- Keeps a link in its place along the knee pin of a walking chair's leg.
- The pin is stainless steel, 15.95 mm in diameter.
- On the pin, two foot plates leave 14.6 mm between their faces. The link's bush takes up 7 mm of this, at one end; the spacer fills the rest.
- The bush is 18 mm outside where it meets the spacer.
- Link, foot and pin all turn against each other, about once a second. The stack must never bind, and may have up to 1 mm of end play.
- Only light side thrust reaches the spacer; the pin carries the leg's load.
- No grease, as the site is dusty.
- Needed: 12 a year.

This is a plain ring that rubs on steel without grease, so I turn it from acetal bar, which runs dry and doesn't score the pin.

The room beside the bush is 14.6 − 7 = 7.6 mm. A length of 7.0 leaves 0.6 mm of end play in the stack: enough never to bind, and inside the 1 mm allowed.

The bore is 16.1 mm, 0.15 over the pin, so the ring turns freely with whichever neighbour drags it. At 20 mm outside it covers the whole end of the 18 mm bush and still has a wall of almost 2 mm, stiff enough to turn and part off. Both outer edges have a 0.3 mm chamfer.

The model, in build123d:

```python
"""Knee spacer."""

from build123d import *

LEG_T = 5
ROCKER_T = 8
BUSH_FLANGE = 1
BUSH_LEN = 7
END_PLAY = 0.15
FORK_PLAY, HIP_PLAY = 0.4, 0.6  # a side; more than rolled plate varies, 0.25 at 5 mm and 0.35 at 8
LAYER = BUSH_LEN + 2 * END_PLAY
LEG_GAP = 2 * LAYER
FORK_START = -LEG_T - BUSH_FLANGE - FORK_PLAY
FORK_GAP = LEG_GAP - 2 * FORK_START
AXLE_D = 16
BAY_PITCH = 72
CLAMPED_T = 7.5
BAY_W = BAY_PITCH - CLAMPED_T
SPACER_D = 20


def revolved(*profile):
    """A round piece about z from its half section (diameter, z)."""
    with BuildPart(mode=Mode.PRIVATE) as part:
        with BuildSketch(Plane.XZ):
            Polygon(*[(d / 2, z) for d, z in profile], align=None)
        revolve(axis=Axis.Z)
    return part.part


FORK_SIDES = (FORK_START - ROCKER_T, FORK_START + FORK_GAP)
LEG_SPACERS = {"Long hip spacer": (HIP_PLAY - BAY_W / 2, FORK_SIDES[0] - BUSH_FLANGE - END_PLAY),
               "Short hip spacer": (FORK_SIDES[1] + ROCKER_T + BUSH_FLANGE + END_PLAY, BAY_W / 2 - HIP_PLAY),
               "Knee spacer": (LAYER + END_PLAY, LEG_GAP - END_PLAY)}


def spacer_length(name):
    start, end = LEG_SPACERS[name]
    return round(end - start, 2)


d = SPACER_D
bore = AXLE_D + 0.1
length = spacer_length("Knee spacer")
edge = 0.3

result = revolved((bore, 0), (d - 2 * edge, 0), (d, edge), (d, length - edge), (d - 2 * edge, length), (bore, length))
```
